Positioner headstock housing, 150 a year, used among spatter. Datum: spindle axis at the front face; x across, y back, z up, mm.

- Reducer: 150 spigot, 28 deep; eight M8 on 175.
- Motor, seated at y 90 from behind: 130 square, 137 long, 110 pilot, four M8 on 145. The gear room between needs filler and vent.
- Foot, z −303: four M16, 252 x 180, centred at y 138.
- Front plate: four M8, 260 square.
- Brush holders, 42 across: x ±59.5, z −103; brushes leave rearward.
- Rear cover, y 270: M5 at x ±120, z 95, −80, −255.
- Side x 148: 20 mm terminal at y 118, z −44; M5 58 above and below.
- Side x −148: access cover, M5 168 x 76 about y 160, z −40.
- Protective earth: M5 in the motor seat, x −77, z 0.
- Tag, on the front below the machined face: M4 at x −92, z −252 and −274.
- Top, z 148: M16 eyes x ±110, y 48; M5 x ±10, y 9; M4 x −110 and −10, y 202.

Load: 1,020 N m, 1,200 N.

The housing stands still, so weight does no harm, and cast iron gives a stiff box in one piece. Sand suits 150 a year.

The walls are 10 mm, but 7 at the sunk field low on one side. The floor is 12, and the front 14 behind its machined face and 12 below it. Metal is gathered where screws need it: the foot has 36 mm bosses, 28 deep, for the M16 threads. The drive's couple pulls with 1,020 / 0.252 = 4 kN on one pair of them.

A heavy tube behind the front face carries reducer and motor, so the drive's torque passes straight into the front wall. Its two seats are bored on one axis. The cutter reaches the motor seat through the open back, which is 216 x 345 mm and also lets motor and brushes out. Two tapped ports beside the motor serve the gear room.

Two 46 mm holes in the front clear the brush holders. Behind the side cover is a 144 x 64 mm opening for hands. Front, foot and bores are machined; the other walls stay as cast and are painted.

The part in CadQuery (millimetres):

```python
"""Headstock housing."""

import math
import cadquery as cq

SPINDLE_Z = 795
STOCK = 3  # machining allowance on castings
LEAD_IN = 0.6
SHEET = 1.9
PLATE_5 = 4.76
PLATE_8 = 7.94
PLATE_13 = 12.7
PLATE_16 = 15.88
PITCH = {3: 0.5, 4: 0.7, 5: 0.8, 6: 1, 8: 1.25, 10: 1.5, 12: 1.75, 16: 2}
DRILL_POINT = 140
SERVO_1200 = {"flange": 12, "pilot": 110, "pcd": 145, "screw": 8}
J3_REDUCER = {"spigot": 150, "depth": 28, "flange": 18, "pcd": 175, "screws": 8, "screw": 8}


def top(x=0, y=0, z=0):
    return cq.Plane((x, y, z), (1, 0, 0), (0, 0, 1))


def under(x=0, y=0, z=0):
    return cq.Plane((x, y, z), (1, 0, 0), (0, 0, -1))


def right(x=0, y=0, z=0):
    return cq.Plane((x, y, z), (1, 0, 0), (0, -1, 0))


def left(x=0, y=0, z=0):
    return cq.Plane((x, y, z), (-1, 0, 0), (0, 1, 0))


def front(x=0, y=0, z=0):
    return cq.Plane((x, y, z), (0, 1, 0), (1, 0, 0))


def back(x=0, y=0, z=0):
    return cq.Plane((x, y, z), (0, -1, 0), (-1, 0, 0))


def polar(radius, angle):
    return radius * math.cos(math.radians(angle)), radius * math.sin(math.radians(angle))


def ring(pcd, count, start=0):
    return [polar(pcd / 2, start + 360 * k / count) for k in range(count)]


def grid(wide, high):
    return [(-wide / 2, -high / 2), (wide / 2, -high / 2), (wide / 2, high / 2), (-wide / 2, high / 2)]


MIDDLE = [(0, 0)]


def across(axis, start, end):
    """The plane from which a positive extrusion fills start to end."""
    return {"x": front(x=start), "y": right(y=end), "z": top(z=start)}[axis]


def slab(axis, u0, u1, v0, v1, radius, start, end):
    """A block with its edges along the axis rounded."""
    return (
        cq.Workplane(across(axis, start, end))
        .moveTo((u0 + u1) / 2, (v0 + v1) / 2)
        .rect(u1 - u0, v1 - v0)
        .extrude(end - start)
        .edges("|" + axis.upper())
        .fillet(radius)
    )


def drums(axis, places, d, start, end):
    return cq.Workplane(across(axis, start, end)).pushPoints(places).circle(d / 2).extrude(end - start)


def turned(profile, at, points=MIDDLE):
    """A revolve of (radius, height) corners about the normal of the plane, at each point."""
    tool = cq.Workplane("XZ").polyline(profile).close().revolve(360, (0, 0, 0), (0, 1, 0)).val()
    return cq.Workplane(at).pushPoints(points).eachpoint(lambda loc: tool.moved(loc), True)


def faced(at, d, height=STOCK):
    """A round face: the stock above it is taken off."""
    return cq.Workplane(at).circle(d / 2).extrude(height + 0.5)


def flat(at, u0, u1, v0, v1):
    """An open face: the stock above this rectangle is taken off."""
    return cq.Workplane(at).moveTo((u0 + u1) / 2, (v0 + v1) / 2).rect(u1 - u0, v1 - v0).extrude(STOCK + 0.5)


def bored(at, d, depth):
    """An H7 seat with a lead-in."""
    r = d / 2
    return turned([(0, -depth), (r, -depth), (r, -LEAD_IN), (r + LEAD_IN, 0), (0, 0)], at)


def drilled(at, points, d, depth):
    return cq.Workplane(at).pushPoints(points).circle(d / 2).extrude(-depth - 1)


def tapped(at, points, d, depth):
    drill, deep = round(d - PITCH[d] + 0.01, 1), depth + 3 * PITCH[d]
    point = drill / 2 / math.tan(math.radians(DRILL_POINT / 2))
    profile = [(0, -deep - point), (drill / 2, -deep), (drill / 2, -depth), (d / 2, -depth), (d / 2, 0), (0, 0)]
    return turned(profile, at, points)


class Screws:
    """A set of cap screws, class 12.9, set with threadlocker.

    "at" is the tapped face; they clamp the thickness "grip" onto it.
    """

    def __init__(self, at, points, d, grip):
        self.at, self.points, self.d, self.grip = at, points, d, grip

    @property
    def length(self):
        engaged = 1.35 * self.d
        return next(n for n in (6, 8, 10, 12, 16, 20, 25, 30, 35, 40, 45, 50, 55, 60, 65, 70, 80) if n >= self.grip + engaged)

    @property
    def thread(self):
        return math.ceil(self.length - self.grip + 1.5 * PITCH[self.d])

    def taps(self, through=0):
        if through:
            return drilled(self.at, self.points, self.d, through)
        return tapped(self.at, self.points, self.d, self.thread)


def case_screws(seat, unit):
    return Screws(seat, ring(unit["pcd"], unit["screws"], 180 / unit["screws"]), unit["screw"], unit["flange"])


def motor_screws(face, servo):
    return Screws(face, ring(servo["pcd"], 4, 45), servo["screw"], servo["flange"])


THIN_RING, THIN_RING_SEAT = 1.5, 1.15  # cord and seat depth of the O-rings on the motor pilots
MOTOR_PORTS = [(0, -75), (0, 75)]  # beside a 130 mm motor
LUG_T = 1.2
J3_SEAT_Y, J3_MOTOR_Y = -45, 45
HEAD_Y = 1000
STOCK_FOOT, SHIM_T = 492, 2  # a pack of shims at each bolt brings the two stocks in line within 0.2
STOCK_BOLTS = grid(252, 180)
HEAD_FRONT, HEAD_HALF, HEAD_LONG, HEAD_WALL = 862, 148, 270, 10
HEAD_FOOT = STOCK_FOOT - SPINDLE_Z
HEAD_MOTOR_Y = J3_MOTOR_Y - J3_SEAT_Y
HEAD_SEAT, HEAD_MOTOR = right(), left(y=HEAD_MOTOR_Y)
HEAD_BOLTS = Screws(under(0, HEAD_Y - HEAD_FRONT, HEAD_FOOT), STOCK_BOLTS, 16, PLATE_16 + SHIM_T)
FRONT_PLATE_SCREWS = Screws(HEAD_SEAT, grid(260, 260), 8, PLATE_13)
REAR_COVER_SCREWS = Screws(left(0, HEAD_LONG, -80), [*grid(240, 350), (-120, 0), (120, 0)], 5, PLATE_5)
EYE_BOLTS = Screws(top(0, 48, HEAD_HALF), [(-110, 0), (110, 0)], 16, 0)
HEAD_BOX_SCREWS = Screws(top(-60, 160, HEAD_HALF), [(-50, 42), (50, 42)], 4, 3)
RETURN_BOX_SCREWS = Screws(front(HEAD_HALF, 118, -44), [(0, -58), (0, 58)], 5, 5)
BRUSH_R = 119
BRUSH_ANGLES = (240, 300)
BRUSH_HOLDER_D = 42
BRUSHES = [polar(BRUSH_R, angle) for angle in BRUSH_ANGLES]
HEAD_PORTS = Screws(HEAD_MOTOR, MOTOR_PORTS, 8, 0)  # filler and vent of a gear room
BRUSH_COVER_SCREWS = Screws(back(-HEAD_HALF, 160, -40), grid(168, 76), 5, SHEET)
INDEX_SCREWS = Screws(top(0, 9, HEAD_HALF), [(-10, 0), (10, 0)], 5, PLATE_8)
HEAD_EARTH_SCREW = Screws(left(-77, HEAD_MOTOR_Y, 0), MIDDLE, 5, LUG_T)


def headstock_casting():
    half, wall = HEAD_HALF, HEAD_WALL
    housing = (
        cq.Workplane(front(x=-half))
        .polyline([(2, HEAD_FOOT - STOCK), (HEAD_LONG, HEAD_FOOT - STOCK), (HEAD_LONG, 112), (HEAD_LONG - 50, half), (2, half)])
        .close()
        .extrude(2 * half)
        .edges("|X")
        .edges(cq.selectors.BoxSelector((-1, HEAD_LONG - 60, 100), (1, HEAD_LONG + 10, half + 10)))
        .fillet(12)
    )
    housing = housing.intersect(slab("z", -half, half, 2, HEAD_LONG, 12, HEAD_FOOT - 5, half + 5))
    housing = housing.union(slab("y", 2 - half, half - 2, 2 - half, half - 2, 10, -STOCK, 14))
    cavity = (
        cq.Workplane(front(x=wall - half))
        .polyline([(14, HEAD_FOOT + 12), (HEAD_LONG - wall, HEAD_FOOT + 12), (HEAD_LONG - wall, 107), (HEAD_LONG - 53, half - wall), (14, half - wall)])
        .close()
        .extrude(2 * (half - wall))
        .edges("|X")
        .fillet(8)
        .faces("<X or >X")
        .edges()
        .fillet(5)
    )
    housing = housing.cut(cavity)

    gear_room = (
        cq.Workplane("XY")
        .polyline([(0, 10), (98, 10), (98, 26), (86, 40), (86, HEAD_MOTOR_Y + STOCK), (0, HEAD_MOTOR_Y + STOCK)])
        .close()
        .revolve(360, (0, 0, 0), (0, 1, 0))
    )
    housing = housing.union(gear_room)
    housing = housing.union(drums("z", [(x, HEAD_Y - HEAD_FRONT + y) for x, y in STOCK_BOLTS], 36, HEAD_FOOT, HEAD_FOOT + 28))
    housing = housing.union(drums("z", [(x, 48) for x, y in EYE_BOLTS.points], 36, half - 30, half - 5))
    housing = housing.union(drums("y", FRONT_PLATE_SCREWS.points, 24, 5, 26))
    core = (
        cq.Workplane("XY")
        .moveTo(0, -10)
        .lineTo(72, -10)
        .lineTo(72, 26)
        .lineTo(65, 26)
        .lineTo(65, 66 - 8)
        .threePointArc((57 + 8 * math.sqrt(0.5), 58 + 8 * math.sqrt(0.5)), (65 - 8, 66))
        .lineTo(45, 66)
        .lineTo(45, 100)
        .lineTo(0, 100)
        .close()
        .revolve(360, (0, 0, 0), (0, 1, 0))
    )
    housing = housing.cut(core)
    housing = housing.cut(drums("y", BRUSHES, BRUSH_HOLDER_D + 4, -10, 40))

    # the sling pocket in the top edge, with the seat of a hook
    housing = housing.union(slab("x", 74, 212, 82, half - 2, 12, 2 - half, -110))
    housing = housing.cut(slab("x", 84, 196, 92, half + 10, 8, -half - 1, -120))
    housing = housing.cut(drums("y", [(-133, 128)], 14, 190, 205))
    for y in (14, HEAD_LONG - 54):  # foot pads
        housing = housing.union(slab("x", y, y + 40, HEAD_FOOT + 1, HEAD_FOOT + 70, 5, -half - 3, 2 - half))
    housing = housing.cut(drums("y", [(0, -70), (0, 70)], 21, 45, 66))  # under the grease ports
    housing = housing.cut(slab("y", -108, 108, -245, 100, 30, HEAD_LONG - 15, HEAD_LONG + 5))
    for side_x in (-half - 4, half - 2):
        housing = housing.union(slab("x", 22, 110, 24, 72, 6, side_x, side_x + 6))  # sling pads
    housing = housing.cut(slab("x", 88, 232, -72, -8, 12, -half - 1, wall + 1 - half))  # behind the brush cover
    housing = housing.cut(slab("x", 75, 200, HEAD_FOOT + 8, HEAD_FOOT + 50, 8, -half - 1, 3 - half))  # sunk field
    return housing


cuts = [
    # faces
    flat(HEAD_BOLTS.at, -HEAD_HALF, HEAD_HALF, -140, 142),
    flat(HEAD_SEAT, -HEAD_HALF, HEAD_HALF, -HEAD_HALF, HEAD_HALF),
    faced(HEAD_MOTOR, 180),
    faced(left(y=HEAD_MOTOR_Y - THIN_RING_SEAT), SERVO_1200["pilot"] + 2.8 * THIN_RING, THIN_RING_SEAT),  # O-ring recess
    # seats
    bored(HEAD_SEAT, J3_REDUCER["spigot"], J3_REDUCER["depth"] + 1),
    bored(HEAD_MOTOR, SERVO_1200["pilot"], SERVO_1200["flange"] / 2 + 1),
    # holes
    HEAD_BOLTS.taps(through=28),
    case_screws(HEAD_SEAT, J3_REDUCER).taps(),
    FRONT_PLATE_SCREWS.taps(),
    motor_screws(HEAD_MOTOR, SERVO_1200).taps(),
    REAR_COVER_SCREWS.taps(through=HEAD_WALL),
    EYE_BOLTS.taps(through=30),
    HEAD_BOX_SCREWS.taps(),
    RETURN_BOX_SCREWS.taps(through=HEAD_WALL),
    BRUSH_COVER_SCREWS.taps(through=HEAD_WALL),
    INDEX_SCREWS.taps(),
    HEAD_PORTS.taps(through=24),
    HEAD_EARTH_SCREW.taps(),
    drilled(RETURN_BOX_SCREWS.at, MIDDLE, 20.5, HEAD_WALL),  # return terminal
    tapped(right(y=2), [(-92, -252), (-92, -274)], 4, 5),  # tag holes
]

piece = headstock_casting()
for tool in cuts:
    piece = piece.cut(tool)

result = piece
```
